- Connects a suspension shaft to the plate that carries a rover's side beam.
- Datum: the shaft's shoulder, z outboard, in mm.
- Shaft: 35 diameter from the 46 mm shoulder at z = 0. Keyseat at 0°, in line with one of the plate's dowels, for a 10 × 8 × 45 round-ended key from z = 2, 5 deep. A locknut, 45 across, clamps at z = 49.
- Plate: inner face at z = 47, with a 60 bore, six M8 threads on a 76 circle (first at 30°) and two pressed-in 8 mm dowels on the same circle at 0° and 180°. The screws come from the shaft's side.
- Torque 440 N m at the end stops; 286 N m of bending from the wheels at the plate's face.
- Dusty hall; two needed each year.

The key decides the material. At 440 N m it pushes with 440 / 0.0175 = 25 kN on 35 × 3 mm of keyway, or 240 MPa. That would use up 6061, so I turn the hub from 7075 and broach the keyway.

A 12 mm flange, 92 across, carries the screws. At 16 kN each and a friction of 0.15, six M8 hold 6 × 16 × 0.15 × 38 = 547 N m. The bending adds about 2.5 kN to the most loaded screw.

A 2 mm pilot centres the hub in the plate. The dowels would locate it a second time, so their holes are radial slots, 1 mm longer than wide: they fix the angle and back up the friction.

The boss is 54 mm across. It leaves 6 mm over the keyway and lets the screw heads and a key pass beside it.

The model, in FreeCAD:

```python
"""Rocker hub."""

import math
import FreeCAD as App
import Part
from FreeCAD import Vector

SLIP = 0.04
CLEAR = {3: 3.4, 4: 4.5, 5: 5.5, 6: 6.6, 8: 9}


def circle_of(count, pcd, first=0):
    """Evenly spaced points on a pitch circle."""
    return [(pcd / 2 * math.cos(a), pcd / 2 * math.sin(a)) for a in (math.radians(first + 360 * k / count) for k in range(count))]


PIVOT_KEY = (10, 8, 5, 3.3)  # DIN 6885: wide, high, deep in the shaft, deep in the hub
SEAT_D = 35
HUB_FLANGE_D, HUB_FLANGE_T, HUB_BOSS_D, HUB_L, HUB_PILOT, HUB_PILOT_L = 92, 12, 54, 49, 60, 2
HUB_SCREWS, HUB_DOWELS, HUB_DOWEL = circle_of(6, 76, 30), circle_of(2, 76), (8, 20)
ROCKER_HUB_OUT = [(HUB_BOSS_D, 0, 1), (HUB_BOSS_D, HUB_L - HUB_PILOT_L - HUB_FLANGE_T), (HUB_FLANGE_D, HUB_L - HUB_PILOT_L - HUB_FLANGE_T, 1),
                  (HUB_FLANGE_D, HUB_L - HUB_PILOT_L, 0.5), (HUB_PILOT - SLIP, HUB_L - HUB_PILOT_L), (HUB_PILOT - SLIP, HUB_L, 0.5)]
ROCKER_HUB_IN = [(SEAT_D, 0, 0.8), (SEAT_D, HUB_L, 0.5)]
SLOT_PLAY = 1


def broken(profile):
    """A turned outline of (diameter, z) or (diameter, z, chamfer) as points in the XZ plane."""
    plain, points = [Vector(p[0] / 2, 0, p[1]) for p in profile], []
    for k, p in enumerate(profile):
        near = (plain[k - 1], plain[(k + 1) % len(plain)])
        points += [plain[k] + (q - plain[k]).normalize() * p[2] for q in near] if len(p) > 2 else [plain[k]]
    return points


def half_section(outside, inside):
    """The face to revolve about Z; both outlines run toward +z."""
    points = broken([*outside, *inside[::-1]])
    return Part.Face(Part.makePolygon(points + points[:1]))


def drill(top, spots, d, depth):
    """Holes to cut, from the height top down."""
    return [Part.makeCylinder(d / 2, depth, Vector(x, y, top - depth)) for x, y in spots]


def dowel_slots(top, spots, d, depth):
    """Slots that hold a dowel only across their length; they point away from the Z axis."""
    r, s = (d + SLIP) / 2, SLOT_PLAY / 2
    outline = Part.Wire([
        Part.LineSegment(Vector(-s, -r, 0), Vector(s, -r, 0)).toShape(),
        Part.Arc(Vector(s, -r, 0), Vector(s + r, 0, 0), Vector(s, r, 0)).toShape(),
        Part.LineSegment(Vector(s, r, 0), Vector(-s, r, 0)).toShape(),
        Part.Arc(Vector(-s, r, 0), Vector(-s - r, 0, 0), Vector(-s, -r, 0)).toShape(),
    ])
    slot = Part.Face(outline).extrude(Vector(0, 0, depth))
    slots = []
    for x, y in spots:
        turned = slot.rotated(Vector(0, 0, 0), Vector(0, 0, 1), math.degrees(math.atan2(y, x)))
        slots.append(turned.translated(Vector(x, y, top - depth)))
    return slots


def keyway(bore, key, start, length):
    """A hub's keyway toward +x."""
    return Part.makeBox(bore / 2 + key[3], key[0], length, Vector(0, -key[0] / 2, start))


part = half_section(ROCKER_HUB_OUT, ROCKER_HUB_IN).revolve(Vector(0, 0, 0), Vector(0, 0, 1), 360)
part = part.cut(drill(HUB_L - HUB_PILOT_L, HUB_SCREWS, CLEAR[8], HUB_FLANGE_T))
part = part.cut(dowel_slots(HUB_L - HUB_PILOT_L, HUB_DOWELS, HUB_DOWEL[0], HUB_FLANGE_T))
part = part.cut(keyway(SEAT_D, PIVOT_KEY, 0, HUB_L))

result = part.removeSplitter()
Part.show(result)
```
